This housing closes the front of a 42 mm motor and holds its front bearing. Datum is the face that meets the gearbox adapter, which has a 15 mm bore for centring and four M3 screws on a 34 mm circle, reaching 5.9 mm in. The ball bearing, 5 x 16 x 5 mm, starts 2.2 mm behind the datum and is pressed forward with 17 N. The lamination stack starts at 17.8 mm; its end sheets are 39.96 mm across. Coils and their guards reach forward to 11 mm, up to 17.3 mm in radius, or 18.7 mm at one side, with notches of 2.5 mm radius round the bolts. Three M2.5 x 50 bolts on an 18.5 mm radius, one of them 15° round from a face screw, clamp the stack into threads that begin 46.8 mm back. Their heads may not stand above the datum face. Any tool may have one slide; 40,000 a year.

The bolts' length places their heads inside the housing. They sit in three windows whose floor is 6.2 mm behind the front face. The windows open to the front as well as the side, so the die parts at their floor and pulls straight, without a slide. The adapter then closes their fronts; the sides stay open.

Zinc die casting also forms the bosses for bolts and screws and the bearing's boss, which ends at 7.7 mm, clear of the coils.

Fits are machined afterwards: a 14.96 mm pilot, a 40 mm register 0.9 mm deep for the end sheets, and a bearing seat of 16.015 mm, positioned within 0.03 mm. The seat's floor stops the bearing. An 11 mm hole through it clears the inner ring and supports only the outer one. The casting is fed through that floor, and the hole removes the gate.

CAD program (CadQuery, mm):

```python
"""Front bell."""

from math import radians, tan
import cadquery as cq

LEAD_IN = 0.3
PILOT_PLAY = 0.04  # off the diameter of a spigot
RING_PLAY = 0.015
M3 = 3
SCREW_COUNT = 4
SPIGOT_BORE = 15
MOTOR_D = 42
FACE_CIRCLE = 34
STOCK, CORE_DRAFT, SKIN_DRAFT, CAST_FILLET = 0.3, 2, 0.55, 0.5  # of the die castings
REGISTER_D = 40
BOLTS, BOLT_R, BOLT_START = 3, 18.5, 75
BOLT_CLEAR = 2.8
FRONT_BELL_L, FRONT_PARTING, WINDOW_W = 18.7, 6.2, 5
BELL_BORE, REGISTER_L, BOLT_BOSS_R = 38, 0.9, 2.3
FRONT_WALL, FRONT_DRAFT, FRONT_BOSS_H, FACE_BOSS_R, WINDOW_WALL = 2.2, 1.5, 7.7, 2.8, 1.5
MOTOR_PILOT_L, BEARING_BOSS_D, BEARING_RELIEF_D = 2, 20.4, 11
ROTOR_BEARING_D = 16
ROTOR_SEAT_D = ROTOR_BEARING_D + RING_PLAY


def slope(angle):
    return tan(radians(angle))


def half_section(*points):
    """The section of a round piece, from (radius, z) corners."""
    return cq.Workplane("XZ").polyline(points).close()


def seat_section(d, mouth, floor):
    """A flat-bottomed bore with a lead-in at its mouth."""
    way = 1 if floor > mouth else -1
    return half_section((0, mouth), (d / 2 + LEAD_IN, mouth), (d / 2, mouth + way * LEAD_IN), (d / 2, floor), (0, floor))


def floor_edges(part, *heights):
    """The edges round the flat faces at the given heights."""
    return part.faces("|Z").filter(lambda face: any(abs(face.Center().z - z) < 1e-3 for z in heights)).edges()


def bosses(circle_r, count, start, foot_r, top_r, height):
    """A ring of drafted bosses standing on the front wall."""
    cone = cq.Solid.makeCone(foot_r, top_r, height)
    return (
        cq.Workplane("XY", origin=(0, 0, FRONT_WALL))
        .polarArray(circle_r, start, 360, count)
        .eachpoint(lambda loc: cone.moved(loc), True)
    )


FACE_START = 90 - BOLT_START  # the face screws stand upright and level in the product
FRONT_SEAT_Z = FRONT_BELL_L - REGISTER_L


def front_bell_skin():
    r, taper = MOTOR_D / 2, slope(2 * SKIN_DRAFT)
    return half_section((0, -MOTOR_PILOT_L), (r - (FRONT_PARTING + MOTOR_PILOT_L) * taper, -MOTOR_PILOT_L), (r, FRONT_PARTING),
                        (r - (FRONT_BELL_L - FRONT_PARTING) * slope(SKIN_DRAFT + 0.3), FRONT_BELL_L), (0, FRONT_BELL_L))


def front_bell_casting():
    taper, pilot, seat = slope(FRONT_DRAFT), SPIGOT_BORE / 2 + STOCK, ROTOR_BEARING_D / 2 - STOCK
    boss_h, rib_h = FRONT_BOSS_H - FRONT_WALL, FRONT_SEAT_Z + STOCK - FRONT_WALL
    grow, window_r = boss_h * slope(CORE_DRAFT + 1), WINDOW_W / 2
    # The floor under the bearing is the gate
    casting = half_section(
        (0, -MOTOR_PILOT_L), (pilot, -MOTOR_PILOT_L), (pilot + STOCK, -STOCK), (MOTOR_D, -STOCK), (MOTOR_D, FRONT_BELL_L),
        (BELL_BORE / 2, FRONT_BELL_L), (BELL_BORE / 2 - (FRONT_BELL_L - FRONT_WALL) * taper, FRONT_WALL),
        (BEARING_BOSS_D / 2 + grow, FRONT_WALL), (BEARING_BOSS_D / 2, FRONT_BOSS_H), (seat, FRONT_BOSS_H),
        (seat - grow, FRONT_WALL + STOCK), (0, FRONT_WALL + STOCK),
    ).revolve()
    casting = (
        casting
        .union(bosses(BOLT_R, BOLTS, 0, BOLT_BOSS_R + rib_h * taper, BOLT_BOSS_R, rib_h))
        .union(bosses(BOLT_R, BOLTS, 0, window_r + WINDOW_WALL + grow, window_r + WINDOW_WALL, boss_h))
        .union(bosses(FACE_CIRCLE / 2, SCREW_COUNT, FACE_START, FACE_BOSS_R + grow, FACE_BOSS_R, boss_h))
    )
    casting = floor_edges(casting, FRONT_WALL, FRONT_WALL + STOCK).fillet(CAST_FILLET)
    casting = casting.intersect(front_bell_skin().revolve())
    # Side windows for the heads of the through-bolts
    windows = (
        cq.Workplane("XY", origin=(0, 0, FRONT_PARTING))
        .polarArray(BOLT_R + window_r, 0, 360, BOLTS)
        .slot2D(2 * WINDOW_W, WINDOW_W)
        .extrude(-(FRONT_PARTING + 1), taper=-FRONT_DRAFT)
    )
    return casting.cut(windows)


pilot, c = (SPIGOT_BORE - PILOT_PLAY) / 2, LEAD_IN
bell = (
    front_bell_casting()
    .cut(half_section((pilot - c, -MOTOR_PILOT_L), (MOTOR_D, -MOTOR_PILOT_L), (MOTOR_D, 0), (pilot, 0),
                      (pilot, c - MOTOR_PILOT_L)).revolve())
    .cut(seat_section(REGISTER_D, FRONT_BELL_L, FRONT_SEAT_Z).revolve())
    .cut(seat_section(ROTOR_SEAT_D, FRONT_BOSS_H, FRONT_WALL).revolve())
    .copyWorkplane(cq.Workplane("XY", origin=(0, 0, FRONT_BELL_L)))
    .hole(BEARING_RELIEF_D)
    .polarArray(BOLT_R, 0, 360, BOLTS)
    .hole(BOLT_CLEAR)
    .polarArray(FACE_CIRCLE / 2, FACE_START, 360, SCREW_COUNT)
    .hole(M3)
)

result = bell
```
